Design the robot's elbow: it turns on the upper arm and holds the drives of elbow and wrist. Datum: elbow axis (y) and the robot's middle plane; x along the forearm, z up.

- Elbow reducer, from +y: 186 body, 221 flange on y = 96, sixteen M10 on 204. Its motor, from −y: face y = 22, 110 pilot, four M8 on 145.
- Forearm axis: along x at z = 150. Its reducer sits on x = 168, 138 spigot, twelve M5 on 154.
- Three 90 mm square motors on x = 75, 80 pilots, four M6 on 100, stand 78 from that axis at 52.5°, 136° and 209° from +y. Their gears run in grease from x = 79 to 151, up to 117 from the axis.
- A 32×9 bearing on the axis starts at x = 80.
- Two 20 mm buffers on the upper arm, 131 from the elbow axis at y = 133, end the travel 1.5° beyond −185° and 80° about y, counted from the forearm square to the upper arm. At 0° their faces stand 26 either side of a line from the elbow axis, 12° from straight down toward −x.

Torque peaks at 3,060 N m. 400 a year.

Seven drive and bearing seats on crossed axes must keep their places under 3,060 N m, so I put them all in one ductile iron sand casting and mill it from four sides.

It has two bodies. A round drum, 238 mm across, takes the elbow's reducer from one side and its motor from the other. Above and ahead of it a closed gearbox with walls of 11 to 15 mm, thinnest at the sides where the draft has narrowed it, spans the wrist gears. The three motors bolt to its back and the forearm's reducer to its front, so all the gear centres are bored in one piece. The back wall itself carries the small bearing.

The gearbox overhangs the drum. A strut and a rib tie them together, and the strut runs into the gearbox with a 16 mm radius, because the reversing torque would start a crack in a sharp corner. Two lugs, reaching out to 146 mm radius, meet the buffers. Grease ports lie at the top and bottom of the gearbox.

CAD program (FreeCAD, mm):

```python
"""Elbow housing."""

import math

import FreeCAD as App
import Part
from FreeCAD import Vector

X, Y, Z = Vector(1, 0, 0), Vector(0, 1, 0), Vector(0, 0, 1)
ACROSS = {"X": (X, Y, Z), "Y": (Y, X, Z), "Z": (Z, X, Y)}
PITCH = {3: 0.5, 4: 0.7, 5: 0.8, 6: 1, 8: 1.25, 10: 1.5, 12: 1.75}


class Holes:
    """Like holes in the face that looks toward `out` at height `at`."""

    def __init__(self, out, at, points, d, depth, thread=0, thread_depth=0):
        self.out, self.at, self.points = out, at, points
        self.d, self.depth = d, depth
        self.thread, self.thread_depth = thread, thread_depth


class Seat:
    """A bored seat with a flat floor and a lead-in. `cored` is the hole that is there before it."""

    def __init__(self, out, at, d, depth, cored=0, centre=(0, 0), lead=0.8):
        self.out, self.at, self.d, self.depth = out, at, d, depth
        self.cored, self.centre, self.lead = cored, centre, lead


class Motor:
    """An AC servo: its square flange, its pilot and the circle of its screws."""

    def __init__(self, square, pilot, circle):
        self.square, self.pilot, self.circle = square, pilot, circle


def polar(radius, angle, centre=(0, 0)):
    return centre[0] + radius * math.cos(math.radians(angle)), centre[1] + radius * math.sin(math.radians(angle))


def ring(diameter, count, first=0, centre=(0, 0)):
    return tuple(polar(diameter / 2, first + 360 * k / count, centre) for k in range(count))


def fourfold(u, v, centre=(0, 0)):
    return tuple((centre[0] + a * u, centre[1] + b * v) for a, b in ((1, 1), (-1, 1), (-1, -1), (1, -1)))


def both_sides(corners):
    """Half an outline and its mirror image in the first axis."""
    return [*corners, *((u, -v, *rest) for u, v, *rest in reversed(corners) if v)]


def oblong(u0, u1, v0, v1, radius=0):
    return [(u0, v0, radius), (u1, v0, radius), (u1, v1, radius), (u0, v1, radius)]


def tapped(out, at, points, size, depth):
    return Holes(out, at, tuple(points), round(size - PITCH[size] + 0.01, 1), depth + 3 * PITCH[size], size, depth)


def reamed(out, at, points, d, depth):
    return Holes(out, at, tuple(points), d, depth)


def grease_port(out, at, points, depth):
    return Holes(out, at, tuple(points), 8.5, depth, 10, 12)


ELBOW_OFFSET = 150
J3_RANGE = (-185, 80)
OVERRUN = 1.5
J4_CENTRE = (0, ELBOW_OFFSET)
DRAFT = 1
NIP = 0.01  # off a seat that a bearing is pressed into, M6
ELBOW_MOTOR = Motor(130, 110, 145)
WRIST_MOTOR = Motor(90, 80, 100)
CLAMP_PITCH = 40
MOTOR_FACE = 22  # y of the face that the elbow's motor bolts to
J3_BODY = 186
J3_FLANGE = 221
J3_BACK_Y = 58
J3_SEAT_Y = 96
J3_CASE_BOLTS = ring(204, 16, 11.25)
J3_MASTER_R = 128
J3_STRIKER = 14
J3_BUFFER = (20, 12, 6)
J3_STRIKER_TURN = 12
GEARBOX_BACK, GEARBOX_FRONT, GEARBOX_UNDER, GEARBOX_TOP, GEARBOX_RIGHT, GEARBOX_LEFT = 75, 168, 62, 264, -113, 112
GEARBOX = [(GEARBOX_BACK + 1, GEARBOX_UNDER, 5), (167, GEARBOX_UNDER, 8), (167, 236, 14), (136, GEARBOX_TOP, 24), (GEARBOX_BACK + 1, GEARBOX_TOP, 5)]
GEARBOX_ROOM = [(90, 75, 4), (153, 75, 6), (153, 230, 8), (131, 251, 8), (90, 251, 4)]
SIDE_MIDDLE = (125, 146)
SIDE_WINDOW = (111, 139, 102, 190)
DISC_R, DISC_Y, J4_PAD_R = 119, 40, 92
ELBOW_RIB = [(100, 250), (77, 250), (52, 165, 150), (-30, 108), (0, 0), (100, 0)]
ELBOW_STRUT = [(20, 90), (58, 116, 10), (100, 116), (165, 80), (165, 60), (140, 28, 30), (108, -46), (0, 0)]
STRUT_BLEND = 16  # into the gearbox
J3_STOP_FACE, ELBOW_LUG_R = J3_STRIKER + J3_BUFFER[1], 146
J3_STOP_LUG = [(112, J3_STOP_FACE), (ELBOW_LUG_R, J3_STOP_FACE), (132, 64), (97, 62)]
ELBOW_LUGS = ((270 - J3_STRIKER_TURN + J3_RANGE[1] + OVERRUN, J3_STOP_LUG, 90, 150),
              (270 - J3_STRIKER_TURN + J3_RANGE[0] - OVERRUN, [(u, -v) for u, v in J3_STOP_LUG], 100, 144),
              (265, both_sides([(114, 26), (ELBOW_LUG_R, 22)]), 84, 118))
ELBOW_MASTER = reamed("+Y", ELBOW_LUGS[0][3], [(J3_MASTER_R, 0)], 8, 12)
GEAR_CENTRES = 78
MOTOR_ANGLE = {4: 209, 5: 52.5, 6: 136}  # round the forearm's axis, from +Y
MOTOR_AT = {axis: polar(GEAR_CENTRES, angle, J4_CENTRE) for axis, angle in MOTOR_ANGLE.items()}
J4_CASE_BOLTS = ring(154, 12, 15)
J4_SPIGOT = 138
ELBOW_FLANGE_SEAT = Seat("+Y", GEARBOX_LEFT, J3_FLANGE + 2, GEARBOX_LEFT - J3_SEAT_Y, 178)
ELBOW_J3_PILOT = Seat("+Y", J3_SEAT_Y, J3_BODY, 16, 178)
ELBOW_J3_TAPS = tapped("+Y", J3_SEAT_Y, J3_CASE_BOLTS, 10, 18)
ELBOW_MOTOR_PILOT = Seat("-Y", MOTOR_FACE, ELBOW_MOTOR.pilot, 34, 90)
ELBOW_MOTOR_TAPS = tapped("-Y", MOTOR_FACE, ring(ELBOW_MOTOR.circle, 4, 45), 8, 16)
ELBOW_J4_PILOT = Seat("+X", GEARBOX_FRONT, J4_SPIGOT, 16, 130, J4_CENTRE)
ELBOW_J4_TAPS = tapped("+X", GEARBOX_FRONT, [(u, ELBOW_OFFSET + v) for u, v in J4_CASE_BOLTS], 5, 9.5)
RETAINER_D = 52
RETAINER_X = 89
RETAINER_BOLTS = ring(41, 3)
ELBOW_RETAINER_SEAT = Seat("+X", RETAINER_X + 1, RETAINER_D + 1, 1, 0, J4_CENTRE, 0)
ELBOW_RETAINER_TAPS = tapped("+X", RETAINER_X, [(u, ELBOW_OFFSET + v) for u, v in RETAINER_BOLTS], 4, 8.2)
ELBOW_RETAINER_TAPS.depth = 9.6
ELBOW_BEARING = Seat("+X", RETAINER_X, 32 - NIP, 9, 0, J4_CENTRE)
ELBOW_BEARING_RELIEF = Seat("+X", 80, 26, 1, 0, J4_CENTRE, 0)
ELBOW_WRIST_PILOTS = [Seat("-X", GEARBOX_BACK, WRIST_MOTOR.pilot, 16, 72, at) for at in MOTOR_AT.values()]
ELBOW_WRIST_TAPS = tapped("-X", GEARBOX_BACK, [p for at in MOTOR_AT.values() for p in ring(WRIST_MOTOR.circle, 4, 45, at)], 6, 8.5)
SIDE_LARGE, SIDE_SMALL = ((122, 82), (122, 210)), fourfold(26, 14, SIDE_MIDDLE) + ring(52, 2, 0, SIDE_MIDDLE)
ELBOW_COVER_TAPS = [tapped("-Y", GEARBOX_RIGHT, SIDE_LARGE, 8, 11), tapped("-Y", GEARBOX_RIGHT, SIDE_SMALL, 4, 6.5)]
ELBOW_J3_GREASE = grease_port("-Y", DISC_Y, [(0, -82), (-82, 0)], 18)
ELBOW_BOX_GREASE = [grease_port(out, at, [(108, -12)], 17) for out, at in (("+Z", GEARBOX_TOP), ("-Z", GEARBOX_UNDER))]
ELBOW_CLAMP_AT, ELBOW_CLAMP_Z = (106, 92), 265
ELBOW_CLAMP_TAPS = tapped("+Z", ELBOW_CLAMP_Z, ring(CLAMP_PITCH, 2, 0, ELBOW_CLAMP_AT), 6, 8)


def point(axis, at, u=0, v=0):
    along, first, second = ACROSS[axis[-1]]
    return along * at + first * u + second * v


def spot(out, at=0, u=0, v=0, turn=0):
    """A place whose Z looks toward `out`."""
    way = point(out, -1 if out[0] == "-" else 1)
    first = ACROSS[out[-1]][1]
    rotation = App.Rotation(first, way.cross(first), way, "ZXY")
    return App.Placement(point(out, at, u, v), rotation * App.Rotation(Z, turn))


def outline(axis, at, corners, inset=0):
    """A wire square to an axis through corners (u, v) or (u, v, radius), moved inward by `inset`."""
    if sum(a[0] * b[1] - a[1] * b[0] for a, b in zip(corners, [*corners[1:], corners[0]])) < 0:
        corners = corners[::-1]
    points = [Vector(corner[0], corner[1], 0) for corner in corners]
    bends = []
    for k, corner in enumerate(corners):
        before = (points[k] - points[k - 1]).normalize()
        after = (points[(k + 1) % len(points)] - points[k]).normalize()
        turn = before.cross(after).z
        tip = points[k] + (after - before) * (inset / turn)
        radius = corner[2] if len(corner) > 2 else 0
        if radius:
            radius += -inset if turn > 0 else inset
            half = abs(turn) / (1 + before.dot(after))  # tangent of half the turn
            middle = tip + (after - before).normalize() * (radius * (math.sqrt(1 + half ** 2) - 1))
            bend = [tip - before * (radius * half), middle, tip + after * (radius * half)]
        else:
            bend = [tip]
        bends.append([point(axis, at, p.x, p.y) for p in bend])
    edges = []
    for k, bend in enumerate(bends):
        if len(bend) == 3:
            edges.append(Part.Arc(*bend).toShape())
        following = bends[(k + 1) % len(bends)][0]
        if bend[-1].distanceToPoint(following) > 1e-6:
            edges.append(Part.LineSegment(bend[-1], following).toShape())
    return Part.Wire(edges)


def level_edges(shape, axis, at):
    """The edges that lie square to an axis at one height."""
    along = point(axis, 1)
    return [e for e in shape.Edges if all(abs(v.Point.dot(along) - at) < 1e-3 for v in e.Vertexes)]


def prism(axis, start, end, corners, draft=0, edge=0, foot=0):
    """Extrudes an outline along an axis; `edge` rounds its far end and `foot` its near one."""
    near = outline(axis, start, corners)
    if draft:
        inset = abs(end - start) * math.tan(math.radians(draft))
        block = Part.makeLoft([near, outline(axis, end, corners, inset)], True, True)
    else:
        block = Part.Face(near).extrude(point(axis, end - start))
    for radius, at in ((edge, end), (foot, start)):
        if radius:
            block = block.makeFillet(radius, level_edges(block, axis, at))
    return block


def spun(axis, profile, centre=(0, 0)):
    """Revolves a profile of (radius, height) or (radius, height, corner) about an axis."""
    round_part = Part.Face(outline("Y", 0, profile)).revolve(Vector(0, 0, 0), Z, 360)
    return round_part.transformed(spot("+" + axis, 0, *centre, turn=7).toMatrix())


def rod(axis, start, end, d, centre=(0, 0)):
    return spun(axis, [(0, start), (d / 2, start), (d / 2, end), (0, end)], centre)


def drill(part, *groups):
    """Cuts holes with their threads and drill points."""
    cuts = []
    for holes in groups:
        r, mouth = holes.d / 2, max(holes.thread, holes.d) / 2
        wall = [(mouth, 0.5)]
        if holes.thread:
            wall += [(mouth, -holes.thread_depth), (r, -holes.thread_depth)]
        wall.append((r, -holes.depth))
        tip = -holes.depth - r / math.tan(math.radians(59))
        tool = spun("Z", [(0, wall[0][1]), *wall, (0, tip)])
        cuts += [tool.transformed(spot(holes.out, holes.at, *at).toMatrix()) for at in holes.points]
    return part.cut(cuts)


def bore(part, *seats):
    """Cuts seats, each with its lead-in."""
    cuts = []
    for seat in seats:
        r = seat.d / 2
        mouth = [(r + seat.lead + 0.5, 0.5), (r, -seat.lead)] if seat.lead else [(r, 0.5)]
        tool = spun("Z", [(0, 0.5), *mouth, (r, -seat.depth), (0, -seat.depth)])
        cuts.append(tool.transformed(spot(seat.out, seat.at, *seat.centre).toMatrix()))
    return part.cut(cuts)


def elbow_outside():
    strut = prism("Y", 0, DISC_Y + 1, GEARBOX, DRAFT)
    strut = strut.fuse(rod("Y", DISC_Y, GEARBOX_LEFT, 3 * GEARBOX_TOP)).removeSplitter()
    # where the gearbox meets the plate, without the plate's own rim
    strut = strut.makeFillet(STRUT_BLEND, [e for e in level_edges(strut, "Y", DISC_Y) if e.Length < 3 * GEARBOX_TOP])
    strut = strut.common(prism("Y", MOTOR_FACE, GEARBOX_LEFT, ELBOW_STRUT, DRAFT))

    half = ELBOW_MOTOR.square / 2 + 3
    pieces = [
        prism("Y", 0, GEARBOX_RIGHT, GEARBOX, DRAFT),
        spun("Y", [(0, DISC_Y), (DISC_R - 20, DISC_Y, 8), (DISC_R + 1, DISC_Y + 28, 16), (DISC_R, GEARBOX_LEFT, 2), (0, GEARBOX_LEFT)]),
        prism("Y", GEARBOX_LEFT - 14, GEARBOX_LEFT, ELBOW_RIB, DRAFT),
        strut,
        prism("Y", DISC_Y + 2, MOTOR_FACE, oblong(-half, half, -half, half, 8), 3 * DRAFT),
        spun("X", [(0, 146), (J4_PAD_R - 8, 146), (J4_PAD_R, 158, 6), (J4_PAD_R, GEARBOX_FRONT), (0, GEARBOX_FRONT)], J4_CENTRE),
    ]
    half = WRIST_MOTOR.square / 2 - 1
    for y, z in MOTOR_AT.values():
        pieces.append(prism("X", GEARBOX_BACK + 8, GEARBOX_BACK, oblong(y - half, y + half, z - half, z + half, 4)))
    for angle, lug, y0, y1 in ELBOW_LUGS:
        corners = [App.Rotation(Z, angle).multVec(Vector(u, v, 0)) for u, v in lug]
        pieces.append(prism("Y", y0, y1, [(c.x, c.y, 4) for c in corners], DRAFT))
    x, y = ELBOW_CLAMP_AT
    pieces.append(prism("Z", GEARBOX_TOP - 12, ELBOW_CLAMP_Z, oblong(x - 27, x + 28, y - 14, y + 14, 4)))

    outside = prism("Y", 0, GEARBOX_LEFT, GEARBOX, DRAFT, edge=2)
    for piece in pieces:
        outside = outside.fuse(piece).removeSplitter()
    return outside


def elbow_rooms():
    rooms = prism("Y", GEARBOX_RIGHT + 13, GEARBOX_LEFT - 14, GEARBOX_ROOM, edge=3, foot=3)
    rooms = rooms.fuse(prism("Y", DISC_Y + 18, GEARBOX_LEFT - 22, [(104, 80), (150, 80), (122, 28, 8)])).removeSplitter()
    rooms = rooms.fuse(prism("Y", GEARBOX_RIGHT - 10, GEARBOX_RIGHT + 20, oblong(*SIDE_WINDOW, 13))).removeSplitter()
    for at in SIDE_LARGE:  # bosses keep the cover's screws out of the grease
        rooms = rooms.cut(rod("Y", GEARBOX_RIGHT, GEARBOX_RIGHT + 20, 18, at)).removeSplitter()
    rooms = rooms.fuse(rod("X", 140, GEARBOX_FRONT + 10, ELBOW_J4_PILOT.cored, J4_CENTRE)).removeSplitter()
    for seat in ELBOW_WRIST_PILOTS:
        rooms = rooms.fuse(rod("X", GEARBOX_BACK - 10, GEARBOX_BACK + 20, seat.cored, seat.centre)).removeSplitter()
    r, small = ELBOW_J3_PILOT.cored / 2, ELBOW_MOTOR_PILOT.cored / 2
    j3_room = spun("Y", [(0, 10), (small, 10), (small, J3_BACK_Y - 3), (r, J3_BACK_Y - 3, 3), (r, J3_SEAT_Y + 3), (J3_FLANGE / 2 - 3, J3_SEAT_Y + 3, 3),
                         (J3_FLANGE / 2 - 3, GEARBOX_LEFT + 10), (0, GEARBOX_LEFT + 10)])
    return rooms.fuse(j3_room).removeSplitter()


elbow = elbow_outside().cut(elbow_rooms()).removeSplitter()
elbow = bore(elbow, ELBOW_FLANGE_SEAT, ELBOW_J3_PILOT, ELBOW_MOTOR_PILOT, ELBOW_J4_PILOT, ELBOW_RETAINER_SEAT, ELBOW_BEARING, ELBOW_BEARING_RELIEF,
             *ELBOW_WRIST_PILOTS)
elbow = drill(elbow, ELBOW_J3_TAPS, ELBOW_MOTOR_TAPS, ELBOW_J4_TAPS, ELBOW_WRIST_TAPS, ELBOW_J3_GREASE, ELBOW_MASTER, ELBOW_CLAMP_TAPS, *ELBOW_BOX_GREASE,
              *ELBOW_COVER_TAPS, ELBOW_RETAINER_TAPS)

result = elbow
Part.show(result)
```
